Both rod ends of our air cylinders leave the factory with a bare M12x1.25 thread, lightly oiled. In the carton these threads get knocked, and they also scratch whatever lies beside them.

We want a cover that a packer pushes on and the customer pulls off, both by hand. Each thread sticks out past a nut that is 17 mm across flats: 17 mm at one end of the cylinder, 13 mm at the other. The same cover should serve both. The tips are chamfered to 10 mm.

It must stay on through transport and tolerate oil. It has no job once the cylinder is installed. We use 40,000 a year.

A soft cap that grips by stretching needs no thread of its own and goes straight on, so I mould it in TPE. The grade must be one made for contact with mineral oil: the common styrenic ones swell in it and would lose their grip on the oiled thread.

The inside is 11.6 mm at the mouth and narrows to about 11.3 mm. On a 12 mm thread it is stretched all the way along, and it tightens as it goes on.

It is 19.5 mm long, enough for the longer thread, and simply stands further out on the shorter one. The outside is 14 mm, so its edge rests on the nut's face. A 1.2 mm wall is thin enough to stretch by hand. The closed end is a shallow dome with a rounded edge, which won't scratch its neighbours.

The part in build123d (millimetres):

```python
"""Thread cap. Open at z = 0; it stretches over the M12 thread."""

import math
from build123d import *

CAP_D, CAP_L, CAP_DOME, CAP_R, CAP_WALL = 14, 19.5, 2.5, 2.5, 1.2
DRAFT = 0.5  # degrees, so that the cap leaves its mould


def slope(degrees):
    return math.tan(math.radians(degrees))


with BuildPart() as cap:
    for wall, mode in ((0, Mode.ADD), (CAP_WALL, Mode.SUBTRACT)):
        with BuildSketch(Plane.XZ) as half:
            with BuildLine():
                shoulder = (CAP_D / 2 - wall - CAP_L * slope(DRAFT), CAP_L - CAP_DOME - wall / 2)
                Polyline((0, CAP_L - wall), (0, 0), (CAP_D / 2 - wall, 0), shoulder)
                TangentArc((0, CAP_L - wall), shoulder, tangent=(1, 0))
            make_face()
            fillet(half.vertices().sort_by(Axis.X)[-2], CAP_R - wall)
        revolve(mode=mode)

result = cap.part
```
